A foredeck hatch needs a firm, flat seat for its hinges, dogs and seal. Yearly need: 24.

Datum: centre of the hatch opening, on the deck; x from hinges to dogs, in mm.
- The deck is flat 4.76 aluminium plate with an opening of 430 x 450 (x by y) and corner radius 20. It may be welded but not drilled.
- The lid is 480 x 500, centred.
- A sponge seal, 10 wide, is bonded round the opening's edge.
- Two hinges, each on two M6 screws that reach 8 deep: x -270, y ±140 and ±180.
- Two dogs, each on an M8 stud 8 long: x 262, y ±160.
- Seas break over it, and people step on it.

A 4.76 mm deck is too thin for threads, and holes through it would leak. So the frame is a ring of thicker plate welded on top: 9.53 mm takes the 8 mm studs and screws in full, and every tapped hole ends on the undrilled deck.

The ring is 570 x 560 mm outside. That leaves 15 mm from the hinge screws to the edge and 23 mm from the dogs'. Its opening matches the deck's, so both edges line up. Corners are rounded to 40 mm for feet and ropes.

It is laser-cut from 5052-H32, the same family as the deck, then drilled and tapped. After welding it is painted, with the threads masked.

The part in build123d (millimetres):

```python
"""Hatch frame. z = 0 is its top face; the deck lies at z = -9.53."""

from build123d import *

SIDES = (-1, 1)  # port, starboard
HEAVY = 9.53
HATCH_LID = (480, 500)
HATCH_LAP = 25
HATCH_BORDER = (45, 30)
HINGE_INSET = 90
HINGE_FRAME_SCREWS = [(-30, -20), (-30, 20)]
DOG_OUT = 22


def holes(points, d):
    with BuildSketch() as s:
        with Locations(*points):
            Circle(d / 2)
    return s.sketch


def rounded(width, height, radius):
    with BuildSketch() as s:
        RectangleRounded(width, height, radius)
    return s.sketch


def hatch_opening(lid):
    return rounded(lid[0] - 2 * HATCH_LAP, lid[1] - 2 * HATCH_LAP, 20)


def hinges(lid):
    return [(-lid[0] / 2, s * (lid[1] / 2 - HINGE_INSET)) for s in SIDES]


def dogs(lid):
    return [(DOG_OUT - x, y) for x, y in hinges(lid)]


def hinge_holes(lid, screws):
    return [(x + u, y + v) for x, y in hinges(lid) for u, v in screws]


lid = HATCH_LID

with BuildPart() as p:
    with BuildSketch():
        RectangleRounded(lid[0] + 2 * HATCH_BORDER[0], lid[1] + 2 * HATCH_BORDER[1], 40)
        add(hatch_opening(lid), mode=Mode.SUBTRACT)
        add(holes(hinge_holes(lid, HINGE_FRAME_SCREWS), 6), mode=Mode.SUBTRACT)
        add(holes(dogs(lid), 8), mode=Mode.SUBTRACT)
    extrude(amount=-HEAVY)

result = p.part
```
